- Sits on the outlet of a robot vacuum's blower, ahead of the rear grille. It quiets the outgoing air and catches fine dust that passed the main filter.
- Blower outlet: a flat face, 25 mm wide and 23.1 mm high, with an opening 22 x 19.6 mm. Its rim is 1.5 mm wide, and 2 mm along the bottom.
- Behind the outlet stands the curved grille wall: 12 mm away at the outlet's inner side, 8.3 mm away 2 mm beyond its outer side. Air must be able to spread over the grille's holes.
- Flow: about 5 litres a second, and little pressure may be lost.
- It is placed by hand and stays for the product's life.
- 50,000 a year.

Air leaves the opening at 0.005 / 0.00043, about 12 m/s, so the piece must be open enough to pass it and thick enough to break up the jet. Open-cell foam does both, and a flat pad needs only a steel-rule die.

I make it 6 mm thick. That leaves 2.3 mm to the grille wall at the tightest corner and about 6 mm at the other side, so the air can spread behind the pad. A thickness of 8 mm would nearly close the tight corner.

The pad is 29 x 26.1 mm. It overlaps the outlet's face by 2 mm at both sides and below, and by 1 mm on top, so a slightly crooked hand still covers the opening. Adhesive goes only on the rim, which keeps the air's path free. The corners have a 2 mm radius. Pressure loss is to be tested with the chosen pore size.

The part in FreeCAD (millimetres):

```python
"""Exhaust foam, drawn flat. x runs from the blower's axis to the outlet's outer side, y up from the floor under the robot, z through the thickness; the outlet's face spans x 8 to 33 and y 27 to 50.1."""

import FreeCAD as App
import Part
from FreeCAD import Vector

FAN_R = 33
FAN_Z = (27, 50.1)
SPOUT_Y, EXHAUST_T = 8, 6


def rect(x0, x1, y0, y1, t, r):
    box = Part.makeBox(x1 - x0, y1 - y0, t, Vector(x0, y0, 0))
    corners = [e for e in box.Edges if abs(e.CenterOfMass.z - t / 2) < 1e-6]
    return box.makeFillet(r, corners)


result = rect(SPOUT_Y - 2, FAN_R + 2, FAN_Z[0] - 2, FAN_Z[1] + 1, EXHAUST_T, 2)
Part.show(result)
```
